The outer ring of a thin slewing bearing, 66 mm outside and 60.4 mm inside, sits in an 88 mm round housing and stands 0.2 mm proud of its top; this part holds it down against an arm that tilts the bearing with 4.1 N m. The housing has four M3 threads on a 77 mm circle, a quarter turn apart, a 55 mm flange turns with the inner ring in the middle, and the underside of a fixed deck lies 4.3 mm above the bearing's top face, screw heads included. The machine works indoors, and two are needed a year.

A flat ring over the joint between bearing and housing is all that it takes. I laser-cut it from 1.9 mm 5052 sheet and deburr it.

The deck sets the thickness. With a 1.65 mm button head the ring needs 3.55 mm of the 4.3 mm; a 3 mm sheet would need 4.7 mm and touch the deck.

The bore is 62 mm. It covers 2 mm of the outer ring all round, stays clear of the balls and cage inside it, and leaves 3.5 mm to the turning flange. The outside matches the housing's 88 mm, which puts 5.5 mm of metal beyond the screw circle. Because the bearing stands 0.2 mm proud, the screws pull the ring down onto it and not onto the housing. The four holes are 3.4 mm.

CAD program (build123d, mm):

```python
"""Clamp ring."""

import math
from build123d import *

SHEET = 1.9
CLEAR3 = 3.4
HOUSING_D, HOUSING_LIP, HOUSING_PCD, RING_ANGLES = 88, 62, 77, (0, 90, 180, 270)


def polar(radius, angle):
    return radius * math.cos(math.radians(angle)), radius * math.sin(math.radians(angle))


def circle_of(diameter, angles=(45, 135, 225, 315)):
    return [polar(diameter / 2, a) for a in angles]


with BuildPart() as part:
    with BuildSketch():
        Circle(HOUSING_D / 2)
        Circle(HOUSING_LIP / 2, mode=Mode.SUBTRACT)
        with Locations(*circle_of(HOUSING_PCD, RING_ANGLES)):
            Circle(CLEAR3 / 2, mode=Mode.SUBTRACT)
    extrude(amount=SHEET)

result = part.part
```
